This part covers one end of a drone's fuel cell module. The datum is the centre of the deck's upper face: y towards this end, z up.

- The deck has M4 threads at (±75, 103), reached from above.
- A middle belt shares the outline: 234 mm wide, from z = -124 to 27. The joint is at y = 82. The belt's 6 mm lap enters this part, 1.7 mm inside the outline.
- Fans blow hot air outwards through a baffle at y = 153, 224 mm wide, from z = -119 to -1. This air must leave at the end and not return to the inlets.
- A converter behind the baffle reaches to y = 219. Its two 4 mm output leads pass the baffle and rise out of the top at about (-30, 128).
- Fresh air enters from above, ahead of the baffle.
- A rail runs along x at y = 82.5, z = 40. Beside it, at x = ±58, clamp levers with a reach of 22 mm swing outwards on pivots at y = 93.6, z = 50.
- The 5.9 kg module is lifted by its two ends, 29 N each.
- Sun, rain and water from the cells.
- 100 a year.

A large, thin shell in the sun suits ASA, printed from filament without a mould. It prints standing on its end wall, which rules the shapes inside.

The skin is 1.2 mm, so the belt's lap enters with 0.5 mm of play. A bulkhead meets the fans' baffle and overlaps its edge by 3 mm. It widens as a 45° funnel, which prints without support and leaves the converter free. Hot air leaves through a wide window in the end wall, split by three narrow bars.

The top is open 134 mm wide under the rail and levers, and 108 mm wide from there to y = 152, where the converter's leads come out. An oval inlet on each shoulder adds fresh air. Two 8 mm holes in a shallow sump drain water.

Two 9 mm bosses take long M4 screws from above. Lifting puts about 15 N on each, but it acts as far out as the end wall, 128 mm beyond them, and a thin shell would tilt round them. A rib 2.4 mm thick therefore ties each boss to the roof and stands 24 mm long on the deck. It tips about its inner toe, 12 mm from the screw, so each screw holds 14.5 x 140 / 12 = 170 N, which is little for an M4. The rib is narrowest at its 24 mm foot and bends there at 14.5 x 128 / (2.4 x 24² / 6) = 8 MPa; printed ASA bears about 25 MPa even across its layers.

The model, in CadQuery:

```python
"""Housing end."""

import math

import cadquery as cq

CLEAR = {2: 2.4, 3: 3.4, 4: 4.5}  # clearance holes
STACK_Y = 74
STACK_W = 84
SHROUD_T = 12
BAFFLE_INSET = 5
FAN_T = 25
BAFFLE_Y, BAFFLE_TOP, BAFFLE_LAP = STACK_Y + STACK_W / 2 + SHROUD_T + FAN_T, -1, 3  # a bulkhead in the housing laps the baffle all round
HOUSING_X, HOUSING_Y, HOUSING_LOW, HOUSING_TOP, HOUSING_T = 117, 231, -124, 27, 1.2
SHOULDER, HOUSING_BOLT, HOUSING_BOLT_H = (70, -12), (75, 103), 36
BOSS_RIB_T, BOSS_RIB_FOOT = 2.4, 24  # a rib ties each boss to shoulder and hood and stands on the deck, so that the module can be lifted by its ends
HOOD = [(99, 36), (152, 39), (225, 27)]  # the raised roof's profile in y and z
END_WINDOW, MULLIONS = [(-92, -37, 2), (92, -37, 2), (92, 2, 2), (69, 21, 2), (-69, 21, 2), (-92, 2, 2)], (-70, 0, 70)
SUMP = 12
OPEN_TOP = 134
OPEN_Y = 114
INLET_X = 93
INLET_Y = (50, 118)
BELT_Y = 82
LAP_PLAY = 0.5


def xy(z=0):
    return cq.Workplane("XY", origin=(0, 0, z))


def yz(x=0):
    return cq.Workplane("YZ", origin=(x, 0, 0))


def xz(y=0):
    """Sketch x is X and sketch y is Z; the normal is -Y."""
    return cq.Workplane("XZ", origin=(0, y, 0))


def outline(plane, loop):
    """A polygon; a third number rounds that corner."""
    corners = [cq.Vector(p[0], p[1]) for p in loop]
    path = plane
    for i, corner in enumerate(corners):
        r = loop[i][2] if len(loop[i]) > 2 else 0
        back = (corners[i - 1] - corner).normalized()
        ahead = (corners[(i + 1) % len(corners)] - corner).normalized()
        angle = back.getAngle(ahead) / 2
        start = corner + back * (r / math.tan(angle))
        path = path.lineTo(start.x, start.y) if i else path.moveTo(start.x, start.y)
        if r:
            middle = corner + (back + ahead).normalized() * (r / math.sin(angle) - r)
            end = corner + ahead * (r / math.tan(angle))
            path = path.threePointArc((middle.x, middle.y), (end.x, end.y))
    return path.close()


def mirrored(half):
    """A loop that is symmetric about the sketch's y axis."""
    return half + [(-p[0], *p[1:]) for p in half[::-1] if p[0]]


WAY_D = 8


def housing_section(inset):
    x, low, top = HOUSING_X - inset, HOUSING_LOW + inset, HOUSING_TOP - inset
    return outline(xz(), mirrored([(x, low, 30 - inset), (x, SHOULDER[1] - 0.4 * inset, 22 - inset), (SHOULDER[0] - 0.4 * inset, top, 8 - inset)]))


def housing_body(inset):
    """Half of the housing, from the middle out to its end; with an inset, the room inside."""
    low = HOUSING_LOW + inset
    body = housing_section(inset).extrude(inset - HOUSING_Y).faces(">Y").edges().fillet(5 - inset)
    sump = outline(xy(low), mirrored([(88 - inset, 100 + inset, 45 - inset), (88 - inset, 200 - inset, 45 - inset)])).extrude(-SUMP)
    return body.union(sump).faces("<Z").edges().fillet(7 - inset)


def hood(inset):
    (y0, z0), (y1, z1), (y2, z2) = HOOD
    roof = outline(xy(), mirrored([(83 - inset, y0 + inset, 3), (83 - inset, y0 + 10, 3), (70 - inset, y1 + 25, 50), (69 - inset, y2 - inset)])).extrude(z1)
    profile = yz().polyline([(y0, 0), (y0, z0 - inset), (y0 + 10, z0 - inset), (y1, z1 - inset), (y2, z2 - inset), (y2, 0)]).close()
    return roof.intersect(profile.extrude(HOUSING_X, both=True))


def air_inlets():
    """Ellipses on the shoulders."""
    slope = cq.Vector(HOUSING_X - SHOULDER[0], 0, SHOULDER[1] - HOUSING_TOP).normalized()
    height = SHOULDER[1] + (INLET_X - HOUSING_X) * slope.z / slope.x
    return (
        cq.Workplane(cq.Plane(origin=(INLET_X, 0, height), xDir=(0, 1, 0), normal=(-slope.z, 0, slope.x)))
        .pushPoints([(y, 0) for y in INLET_Y])
        .ellipse(17, 10)
        .extrude(2 * HOUSING_T, both=True)
        .mirror("YZ", union=True)
    )


def bulkhead():
    """A funnel across the housing, whose lip laps the baffle from outside; the converter passes its opening."""
    y, deep = BAFFLE_Y + LAP_PLAY, 2 * HOUSING_TOP
    x, low, top = HOUSING_X - BAFFLE_INSET - BAFFLE_LAP, HOUSING_LOW + BAFFLE_INSET + BAFFLE_LAP, BAFFLE_TOP - BAFFLE_LAP
    corner, cut, across = 22, 16, 1.5 * HOUSING_T

    def mouth(along, grown):
        return outline(xz(y + along), mirrored([(x + grown, low - grown, corner + grown), (x + grown, top - cut + 0.4 * grown), (x - cut + 0.4 * grown, top + grown)])).val()

    outside = cq.Solid.makeLoft([mouth(0, BAFFLE_LAP), mouth(HOUSING_T + BAFFLE_LAP - across, BAFFLE_LAP), mouth(HOUSING_T + deep, across + deep)], True)
    inside = cq.Solid.makeLoft([mouth(0, 0), mouth(HOUSING_T, 0), mouth(HOUSING_T + deep, deep)], True)
    return cq.Workplane(obj=outside).cut(cq.Workplane(obj=inside)).intersect(housing_body(HOUSING_T / 2).union(hood(HOUSING_T / 2)))


def hood_strip(width, inset, start):
    """Along the middle of the hood, what lies outside its inset skin."""
    return xy(start).center(0, HOUSING_Y / 2).rect(width, HOUSING_Y).extrude(HOUSING_TOP).cut(hood(inset))


def boss_ribs():
    """Their outer edges rise at 45 degrees, and print without support."""
    (x, y), high = HOUSING_BOLT, HOOD[1][1]
    inner, outer = y - BOSS_RIB_FOOT / 2, y + BOSS_RIB_FOOT / 2
    return (
        yz(x)
        .polyline([(inner, 0), (outer, 0), (outer + high, high), (inner, high)])
        .close()
        .extrude(BOSS_RIB_T / 2, both=True)
        .mirror("YZ", union=True)
        .intersect(housing_body(HOUSING_T / 2).union(hood(HOUSING_T / 2)))
    )


bolts = [HOUSING_BOLT, (-HOUSING_BOLT[0], HOUSING_BOLT[1])]
window_middle, window_height = (END_WINDOW[0][1] + END_WINDOW[3][1]) / 2, END_WINDOW[3][1] - END_WINDOW[0][1]

half = housing_body(0).union(hood(0))
half = half.cut(housing_body(HOUSING_T)).cut(hood(HOUSING_T))
half = half.union(hood_strip(4, 2 * HOUSING_T, HOUSING_TOP - 2).intersect(hood(HOUSING_T / 2)))  # rib behind the seam
half = half.cut(hood_strip(0.8, 0.3, HOUSING_TOP + 0.5))  # seam
half = half.union(bulkhead())
half = half.union(boss_ribs())
half = half.union(xy().pushPoints(bolts).circle(9 / 2).extrude(HOUSING_BOLT_H - 1))
half = half.cut(xy().pushPoints(bolts).circle(CLEAR[4] / 2).extrude(HOUSING_BOLT_H + 5))
half = half.cut(xy().rect(OPEN_TOP, 2 * OPEN_Y).extrude(2 * HOUSING_TOP))  # open under the rails and the levers' swing
half = half.cut(xy().rect(108, 2 * HOOD[1][0]).extrude(2 * HOUSING_TOP))
half = half.cut(outline(xz(HOUSING_Y), END_WINDOW).extrude(HOUSING_T + 3))
half = half.union(xz(HOUSING_Y).pushPoints([(x, window_middle) for x in MULLIONS]).rect(3, window_height + 1).extrude(HOUSING_T + 2))
half = half.cut(air_inlets())
half = half.cut(xy(HOUSING_LOW - SUMP).pushPoints([(0, BAFFLE_Y - 15), (0, BAFFLE_Y + 30)]).circle(WAY_D / 2).extrude(HOUSING_T))  # drains
half = half.cut(xz(BELT_Y).rect(3 * HOUSING_X, 3 * HOUSING_X).extrude(BELT_Y + 1))

result = half
```
